Floor of a therapy robot's cabinet, and the piece that ties its welded base together. 60 a year, used indoors. Plan coordinates in mm, y to the rear, symmetrical about x = 0.
- A 3 mm steel skirt surrounds it. Outer line, right half: (0, -8) rounded R85; (178.9, -186.9); (286, -79.8) R130; (286, 176) R6; (162, 367) R6.
- Four leg root plates, 90 wide and 8 thick, stand in that line, centred on (±210.7, -155.1) and (±249, 233), facing 45° forward and 33° rearward of sideways.
- Two lifting columns at (±102, 227), each with M8 threads at ±18, ±52. Together they bring 400 N m of forward tilt.
- Transformer, 9.8 kg, on one M8 bolt at (0, 62).
- M4 fixings for panels at (±130.1, -116.9), (±169, -155.8), (±165, 50), (±165, 240), (±260.3, -72.1), (±274, 150).
- Earth screws M4 at (±105, 345); a 6 mm cable passes at (-215, -60).

Everything in the base meets here, so I want one flat plate with every hole placed from one datum. Laser-cut S235 does that and welds readily to the skirt and roots. The tilt pulls on the four rear column bolts: 400 / (0.104 x 4) = 960 N each, easy for M8. I make the plate 8 mm thick, the same as the roots.

The edge follows the skirt 3.1 mm inside its outer line, which leaves 0.1 mm for fit-up before welding. At each leg a notch 90.2 mm wide lets the root plate stand in the edge. The rear plates locate themselves there for welding. The front notches run out at the corners (±178.9, -186.9) and have a shoulder at their outer end only, so each front plate is pushed against that shoulder and clamped before it is welded.

Column and transformer holes are 9 mm, panel holes 4.5. The two earth holes are tapped M4 in the plate itself, so the earth path needs no loose nut. The cable way is 24 mm, which leaves room for a grommet round the 6 mm cable.

The model, in FreeCAD:

```python
"""Deck."""

import math
import FreeCAD as App
import Part
from FreeCAD import Vector

PLATE_T, SKIRT_T, WELD_GAP = 8, 3, 0.1
KNEE_Y, KNEE_R, KNEE_ANGLE, KNEE_LENGTH = -8, 85, 45, 253  # the V that makes room for the knees
SKIRT_X, SKIRT_R, SKIRT_END_Y, SKIRT_TAIL = 286, 130, 176, 23
REAR_Y = 367
LEG_W = 90
REAR_ANGLE = 33
ROOT_WAY_D = 24
HEAD_COLUMN_X = 102
HEAD_COLUMN_Y = 227
COLUMN_FEET = [(x, y) for x in (-18, 18) for y in (-52, 52)]  # M8
SHELL_X = 300
SHELL_T = 4
SHELL_R = 250
SHELL_RETURN = 20
SHELL_ANGLE = 38
BLOCK_HOLE = 22
VENT_START = 119
VENT_SCREWS = [(50, 15), (105, 15)]
BULKHEAD_X = 150
BULKHEAD_SCREWS = (50, 240)
TRANSFORMER_AT = (0, 62)
EARTH_AT = (105, 345)
DECK_WAY = (-215, -60)
METRIC = {3: (0.5, 3.4, 5.5, 5.7, 2.5), 4: (0.7, 4.5, 7, 7.6, 3), 5: (0.8, 5.5, 8.5, 9.5, 4), 6: (1, 6.6, 10, 10.5, 5), 8: (1.25, 9, 13, 14, 6), 10: (1.5, 11, 16, 17.5, 8), 12: (1.75, 13.5, 18, 21, 10)}
CLEAR = {d: row[1] for d, row in METRIC.items()}


def polar(r, angle, centre=(0, 0)):
    return centre[0] + r * math.cos(math.radians(angle)), centre[1] + r * math.sin(math.radians(angle))


def tan(angle):
    return math.tan(math.radians(angle))


def both_sides(corners):
    """A right half, followed by its mirror image."""
    return [*corners, *((-c[0], *c[1:]) for c in corners[::-1] if c[0])]


def turns(corners):
    """Each corner with its radius, the ways in and out, and the angle that the line turns to the left there."""
    points = [Vector(c[0], c[1], 0) for c in corners]
    for k, p in enumerate(points):
        into = (p - points[k - 1]).normalize()
        out = (points[(k + 1) % len(points)] - p).normalize()
        yield p, (corners[k][2] if len(corners[k]) > 2 else 0), into, out, math.atan2(into.cross(out).z, into.dot(out))


def path(corners):
    """Lines and arcs through corners (x, y) or (x, y, radius)."""
    arcs, ends = [], []
    for p, r, into, out, angle in turns(corners):
        back = r * math.tan(abs(angle) / 2)
        start, end = p - into * back, p + out * back
        ends.append((start, end))
        if back > 1e-6:
            middle = p + (out - into).normalize() * (r / math.cos(angle / 2) - r)
            arcs.append([Part.Arc(start, middle, end).toShape()])
        else:
            arcs.append([])
    edges = []
    for arc, a, b in zip(arcs, ends, ends[1:] + ends[:1]):
        edges += arc
        if (a[1] - b[0]).Length > 1e-6:
            edges.append(Part.LineSegment(a[1], b[0]).toShape())
    return edges


def shifted(corners, by):
    """The same line, moved to its left."""
    moved = []
    for p, r, into, out, angle in turns(corners):
        way = (into + out).normalize()
        q = p + Vector(-way.y, way.x, 0) * (by / math.cos(angle / 2))
        moved.append((q.x, q.y, max(r - math.copysign(1, angle) * by, 0) if r else 0))
    return moved


def outline(corners):
    return Part.Face(Part.Wire(path(corners)))


def holes(points, d, depth):
    return [Part.makeCylinder(d / 2, depth, Vector(p[0], p[1], 0)) for p in points]


def frame(point, angle=0):
    return App.Placement(Vector(point[0], point[1], 0), App.Rotation(Vector(0, 0, 1), angle))


def other_side(point, angle=0):
    return frame((-point[0], point[1]), 180 - angle)


def xy(place, x=0, y=0):
    p = place.multVec(Vector(x, y, 0))
    return p.x, p.y


KNEE_TIP = (0, KNEE_Y)
KNEE_END = polar(KNEE_LENGTH, -KNEE_ANGLE, KNEE_TIP)
ROOT_OUT = polar(LEG_W, 90 - KNEE_ANGLE, KNEE_END)
FRONT_ROOT = polar(LEG_W / 2, 90 - KNEE_ANGLE, KNEE_END)
SKIRT_BEND = (SKIRT_X, ROOT_OUT[1] + (SKIRT_X - ROOT_OUT[0]) / tan(KNEE_ANGLE), SKIRT_R)
SKIRT_END = (SKIRT_X, SKIRT_END_Y, 2 * SKIRT_T)
REAR_ROOT = polar(SKIRT_TAIL + LEG_W / 2, 90 + REAR_ANGLE, SKIRT_END)
REAR_CORNER = (SKIRT_X - (REAR_Y - SKIRT_END_Y) * tan(REAR_ANGLE), REAR_Y)
FRONT_ROOTS = [frame(FRONT_ROOT, -KNEE_ANGLE), other_side(FRONT_ROOT, -KNEE_ANGLE)]
REAR_ROOTS = [frame(REAR_ROOT, REAR_ANGLE), other_side(REAR_ROOT, REAR_ANGLE)]
HEAD_COLUMNS = both_sides([(HEAD_COLUMN_X, HEAD_COLUMN_Y)])
SHELL_NOSE = polar(KNEE_LENGTH + SHELL_RETURN, -KNEE_ANGLE, KNEE_TIP)
SHELL_BEND = (SHELL_X, SHELL_NOSE[1] + (SHELL_X - SHELL_NOSE[0]) * tan(SHELL_ANGLE), SHELL_R)
SHELL_CENTRE = (SHELL_X - SHELL_R, SHELL_BEND[1] + SHELL_R * tan((90 - SHELL_ANGLE) / 2))
VENT_CORNER = polar(VENT_START, -KNEE_ANGLE, KNEE_TIP)
VENT = frame(VENT_CORNER, -KNEE_ANGLE)
VENT_FIXINGS = both_sides([xy(VENT, *p) for p in VENT_SCREWS])
BULKHEAD_FIXINGS = both_sides([(BULKHEAD_X + 15, y) for y in BULKHEAD_SCREWS])
LOW_BLOCKS = [(polar(SHELL_R - SHELL_T - 0.2, -20, SHELL_CENTRE), -20), ((SHELL_X - SHELL_T, 150), 0)]


def block_screws(blocks):
    return both_sides([polar(-BLOCK_HOLE, angle, at) for at, angle in blocks])


def around(centres, pattern):
    return [(c[0] + p[0], c[1] + p[1]) for c in centres for p in pattern]


plan = both_sides([(*KNEE_TIP, KNEE_R), KNEE_END, SKIRT_BEND, SKIRT_END, (*REAR_CORNER, 2 * SKIRT_T)])
deck = outline(shifted(plan, SKIRT_T + WELD_GAP)).extrude(Vector(0, 0, PLATE_T))

# notches for the root plates
notch_x, notch_y = 2 * (PLATE_T + WELD_GAP), LEG_W + 2 * WELD_GAP
notch = Part.makeBox(notch_x, notch_y, PLATE_T, Vector(-notch_x / 2, -notch_y / 2, 0))
cuts = [notch.transformed(place.toMatrix()) for place in FRONT_ROOTS + REAR_ROOTS]

cuts += holes(around(HEAD_COLUMNS, COLUMN_FEET) + [TRANSFORMER_AT], CLEAR[8], PLATE_T)
cuts += holes(VENT_FIXINGS + BULKHEAD_FIXINGS + block_screws(LOW_BLOCKS), CLEAR[4], PLATE_T)
cuts += holes(both_sides([EARTH_AT]), 4, PLATE_T)
cuts += holes([DECK_WAY], ROOT_WAY_D, PLATE_T)

result = deck.cut(cuts)
Part.show(result)
```
